This gear turns the wheel fork of a small cart. It is fixed to the inner ring of a slewing bearing and driven from the side.

Heights are from the inner ring's upper face:

- The inner ring has a 55 mm bore and eight 5.5 mm holes on a 65 mm circle. M5 screws of grade 10.9 go down through them into the fork.
- A fixed plate surrounds the bearing. Its hole is 88 mm across and its top is at 10 mm.
- The driving gear has 25 teeth of module 2 and lies between 14 and 28 mm up, with its axis 87 mm away.
- A guard leaves a radius of 66 mm, up to a height of 35 mm.
- A 12 mm cable comes down the middle and twists by ±100°.
- Torque is 80 N m, with peaks of 160 N m.
- Grit may get in, and the gear runs on little grease.

Make 480 a year.

The centre distance fixes the teeth: 87 mm at module 2 is 87 in all, less 25, so 62. The tips are then 128 mm across and clear the guard by 2 mm.

Peak tooth force is 160 / 0.062 = 2.6 kN. On a 14 mm face that bends the root with about 2,600 / (14 × 2 × 0.42) = 220 MPa, which suits C45. The teeth are hobbed and induction hardened against grit.

Gear and hub are one piece. The 79 mm hub drops 14 mm through the plate's 88 mm hole, so the teeth run 4 mm above the plate. A 4 mm spigot below centres it in the ring's 55 mm bore.

Eight counterbores sink the M5 heads 7 mm into the gear. The screws clamp with about 9 kN each, and friction holds 8 × 9.3 × 0.15 × 0.0325 = 0.36 kN m, twice the peak. The 40 mm bore gives the cable room to twist.

The model, in build123d:

```python
"""Steering gear; z = 0 is the underside of the teeth, 14 above the inner ring's upper face."""

import math
from build123d import *

def polar(radius, degrees):
    return radius * math.cos(math.radians(degrees)), radius * math.sin(math.radians(degrees))


def bolt_circle(count, diameter, z, start=0):
    return [(*polar(diameter / 2, start + k * 360 / count), z) for k in range(count)]


CLEAR = {3: 3.4, 4: 4.5, 5: 5.5, 6: 6.6, 8: 9, 10: 11, 12: 13.5}  # ISO 273, medium
COUNTERBORE = {3: 6.5, 4: 8, 5: 9.5, 6: 11, 8: 14, 10: 17.5, 12: 20}
SLIP = 0.06  # play of pilots and bonded seats
EDGE = 0.5
Z = Vector(0, 0, 1)
UP = (Align.CENTER, Align.CENTER, Align.MIN)
GEAR_FACE = 14
SLEW, SLEW_Z, SLEW_PCDS = (55, 120, 15), 293, (65, 105)  # crossed roller ring 5515, eight holes in each ring
STEER_GEAR_Z = 322
STEER_TEETH = 62


def outline(points):
    """A face within corners (x, y) or (x, y, corner radius)."""
    spots = [Vector(p[0], p[1]) for p in points]
    if sum(a.cross(b).Z for a, b in zip(spots, spots[1:] + spots[:1])) < 0:
        return outline(points[::-1])
    turns = []
    for k, spot in enumerate(spots):
        radius = points[k][2] if len(points[k]) > 2 else 0
        back, on = (spots[k - 1] - spot).normalized(), (spots[(k + 1) % len(spots)] - spot).normalized()
        half = math.radians(back.get_angle(on)) / 2
        leg = radius / math.tan(half)
        turns.append((spot + back * leg, spot + (back + on).normalized() * (radius / math.sin(half) - radius), spot + on * leg) if radius else (spot,))
    edges = []
    for turn, following in zip(turns, turns[1:] + turns[:1]):
        if len(turn) == 3:
            edges.append(Edge.make_three_point_arc(*turn))
        if (following[0] - turn[-1]).length > 1e-5:
            edges.append(Edge.make_line(turn[-1], following[0]))
    return Face(Wire(edges))


def profile(points, edge=EDGE):
    """The half section of a round piece from (diameter, z) or (diameter, z, radius); square outer corners are chamfered."""
    spots = [Vector(p[0] / 2, p[1]) for p in points]
    sense = sum(a.cross(b).Z for a, b in zip(spots, spots[1:] + spots[:1]))
    broken = []
    for k, spot in enumerate(spots):
        back, on = spots[k - 1] - spot, spots[(k + 1) % len(spots)] - spot
        square = abs(back.get_angle(on) - 90) < 1 and on.cross(back).Z * sense > 0
        if edge and square and spot.X and len(points[k]) == 2 and min(back.length, on.length) > 2.5 * edge:
            broken += [tuple(spot + way.normalized() * edge)[:2] for way in (back, on)]
        else:
            broken.append((spot.X, spot.Y, *points[k][2:]))
    return Plane.XZ * outline(broken)


def gear_outline(teeth, module=2, backlash=0.15):
    """Involute spur teeth of 20 degrees; one tooth lies on +x."""
    pitch, involute = module * teeth / 2, lambda a: math.tan(a) - a
    base, root, tip = pitch * math.cos(math.radians(20)), pitch - 1.25 * module, pitch + module
    low = max(base, root)
    half = lambda r: math.degrees((math.pi * module / 2 - backlash) / (2 * pitch) + involute(math.radians(20)) - involute(math.acos(min(base / r, 1))))
    edges = []
    for k in range(teeth):
        mid, step = k * 360 / teeth, 360 / teeth
        flanks = [[polar(r, mid + side * half(r)) for r in (low, (low + tip) / 2, tip)] for side in (-1, 1)]
        feet = [polar(root, mid + half(low)), polar(root, mid + step - half(low))]
        edges += [Edge.make_three_point_arc(*flanks[0]), Edge.make_line(flanks[0][2], flanks[1][2]), Edge.make_three_point_arc(*flanks[1][::-1])]
        run = [flanks[1][0], *feet, polar(low, mid + step - half(low))] if low > root else feet
        edges += [Edge.make_line(a, b) for a, b in zip(run, run[1:])]
    return Face(Wire(edges))


def boss(points, out, diameter, height, mode=Mode.ADD):
    with Locations(*[Plane(p, z_dir=out) for p in points]):
        Cylinder(diameter / 2, height, align=UP, mode=mode)


def bore(points, out, diameter, depth):
    """Holes that start at `points` on a face that looks along `out`."""
    boss(points, -out, diameter, depth, Mode.SUBTRACT)


def counterbore(points, out, size, depth, through):
    bore(points, out, CLEAR[size], through)
    bore(points, out, COUNTERBORE[size], depth)


def slab(face, z0, z1, plane=Plane.XY, mode=Mode.ADD, taper=0):
    """Extrudes a sketch from z0 to z1 along the normal of `plane`."""
    extrude(plane.offset(z0) * face, amount=abs(z1 - z0), dir=plane.z_dir * math.copysign(1, z1 - z0), taper=taper, mode=mode)


hub = SLEW_Z + SLEW[2] - STEER_GEAR_Z
with BuildPart() as gear:
    slab(gear_outline(STEER_TEETH), 0, GEAR_FACE)
    revolve(profile([(0, hub - 4), (SLEW[0] - SLIP, hub - 4), (SLEW[0] - SLIP, hub), (79, hub), (79, 0), (0, 0)], 0), Axis.Z)
    bore([(0, 0, GEAR_FACE)], Z, 40, GEAR_FACE - hub + 4)
    counterbore(bolt_circle(8, SLEW_PCDS[0], GEAR_FACE), Z, 5, 7, GEAR_FACE - hub)

result = gear.part
```
